Four of the seven contacts in a trailer socket receive pins from the trailer's plug. Those pins are split, nominally 5 mm, and spring outward by themselves; they need a smooth hole at least 11 mm deep. Each contact carries up to 16 A at 12 V.

The contact goes into a plastic insert from the front. Take the step in its hole as datum. Ahead of the step the hole is 6.34 mm for 2.2 mm, then opens into a well at least 7.0 mm wide, whose mouth is 15.7 mm from the step. The contact must stay inside that mouth. Behind the step the hole is 2.97 mm, and it ends 3.4 mm back. There a flat link, 0.5 mm thick with a 1.5 mm hole, must be joined on permanently, without solder.

The hole has to be closed against damp. Life is 5,000 matings in a salty, wet place, and we need 800,000 a year.

Because the plug's pins do the springing, this contact can be a rigid sleeve. It is turned from C260 brass, which has almost no lead and so lets the end be riveted, and then nickel plated against wear and salt.

The bore is reamed to 5.0 mm for 12 mm, after a 4.8 mm drill that runs 0.6 mm deeper. A 0.3 mm chamfer guides the pin in. The outside is 6.4 mm, which leaves a 0.7 mm wall, and the front end stands 1.8 mm inside the well's mouth.

The 6.4 mm body and the 3.0 mm tail are both slightly larger than their holes, so pressing the sleeve in holds it on two diameters and closes the hole. The shoulder between them stops it at the step.

A stud passes through the link and is riveted to a head 2.1 mm across and 0.4 mm high. Filling the 1.5 mm hole gives 1.77 mm² of metal, or 9 A/mm² at 16 A.

The model, in CadQuery:

```python
"""Socket sleeve, with its front end toward +z. The step in the insert's hole is at z = SEAT_X, not at 0."""

from math import radians, tan
import cadquery as cq

CONTACT_D = 5
SLEEVE_D, SLEEVE_X, SLEEVE_CHAMFER = 6.4, -8.3, 0.3
SLEEVE_DEPTH, PILOT_D, PILOT_DEPTH, DRILL_POINT = 12, 4.8, 12.6, 140
LINK_T = 0.5
LINK_X = -26.1
LINK_HOLE_D, HEAD_D, HEAD_H = 1.5, 2.1, 0.4  # a stud on each contact is riveted over its link
SEAT_X = -22.2
TAIL_D = 3

reamed, drilled = SLEEVE_X - SLEEVE_DEPTH, SLEEVE_X - PILOT_DEPTH

half = [
    # riveted stud
    (0, LINK_X - HEAD_H),
    (HEAD_D / 2, LINK_X - HEAD_H),
    (HEAD_D / 2, LINK_X),
    (LINK_HOLE_D / 2, LINK_X),
    (LINK_HOLE_D / 2, LINK_X + LINK_T),
    # tail and sleeve
    (TAIL_D / 2, LINK_X + LINK_T),
    (TAIL_D / 2, SEAT_X),
    (SLEEVE_D / 2, SEAT_X),
    (SLEEVE_D / 2, SLEEVE_X),
    # chamfered bore and pilot drilling
    (CONTACT_D / 2 + SLEEVE_CHAMFER, SLEEVE_X),
    (CONTACT_D / 2, SLEEVE_X - SLEEVE_CHAMFER),
    (CONTACT_D / 2, reamed),
    (PILOT_D / 2, reamed),
    (PILOT_D / 2, drilled),
    (0, drilled - PILOT_D / 2 / tan(radians(DRILL_POINT / 2))),
]

sleeve = cq.Workplane("XZ").polyline(half).close().revolve(360, (0, 0, 0), (0, 1, 0))

result = sleeve
```
